Six of these join hub and rim in each large wheel of a serving trolley, which has two such wheels: 6,000 a year.

All radii are from the wheel's centre. The hub is a cylinder of 29 mm radius with radial 10 mm holes, 60 degrees apart, that end at 12 mm. The rim's inner radius is 123 mm, and its 10 mm seats are round-bottomed and full width out to 144 mm. The spoke is pushed into the hub first; the rim then closes over its outer end in two halves, from both sides. It must set the rim's distance from the hub by itself.

When the trolley is shoved sideways, the worst spoke sees an estimated 4.7 N m of bending at the hub's surface. It is used indoors, in plain view, on a piece in traditional country style.

Bending at the hub decides the tenon. I use nearly all of the 10 mm hole: 9.9 mm leaves a thin glue line, and the stress is 4,700/95 = 49 MPa, against about 95 MPa for oak. That holds only with the grain along the spoke, so it is turned from straight oak.

The tenons are 16 mm long in the hub and 20 mm in the rim, each 1 mm short of its seat's full-width depth, so the 13 mm shoulders close first. These shoulders bear on hub and rim and space the one from the other. Only the hub end has a 1 mm chamfer, as the rim end is never pushed into a hole.

Between the shoulders are two balusters, up to 17.6 mm thick, with a bead in the middle. The necks beside the bead are about 11 mm, thicker than the tenon and well away from the hub.

The model, in CadQuery:

```python
"""Spoke."""

from math import sqrt
import cadquery as cq

GLUE_PLAY = 0.1
WHEEL_R = 178
RIM_W = 55
RIM_R = WHEEL_R - RIM_W
HUB_R = 29
SPOKE_SEAT, HUB_TENON, RIM_TENON, TENON_LEAD = 10, 16, 20, 1
TENON_R, SHOULDER_R, SPOKE_COVE = (SPOKE_SEAT - GLUE_PLAY) / 2, 6.5, 1.2
RIM_SHOULDER = sqrt(RIM_R ** 2 - SHOULDER_R ** 2)
SPOKE_TURNING = [(SHOULDER_R, HUB_R, 0), (8.5, 59, 300), (5, 68, 12), (5, 77, 5), (8.8, 86, 12), (SHOULDER_R, RIM_SHOULDER, 400)]


def spoke_section():
    """The half section of a turned piece, with its corners eased."""
    outline = cq.Workplane("XY").moveTo(0, HUB_R).lineTo(SHOULDER_R, HUB_R)
    for r, z, arc_r in SPOKE_TURNING[1:]:
        outline = outline.radiusArc((r, z), -arc_r)
    outline = outline.lineTo(0, RIM_SHOULDER).close()

    # the corners on either side of the middle bead
    corners = cq.selectors.BoxSelector((4, 67, -1), (6, 78, 1))
    return cq.Sketch().face(outline.val()).vertices(corners).fillet(SPOKE_COVE).reset()


turned = cq.Workplane("XZ").placeSketch(spoke_section()).revolve(360, (0, 0), (0, 1))

spoke = (
    cq.Workplane("XY", origin=(0, 0, HUB_R - HUB_TENON))
    .circle(TENON_R)
    .extrude(RIM_R + RIM_TENON - HUB_R + HUB_TENON)
    .faces("<Z")
    .edges()
    .chamfer(TENON_LEAD)
    .union(turned)
)

result = spoke
```
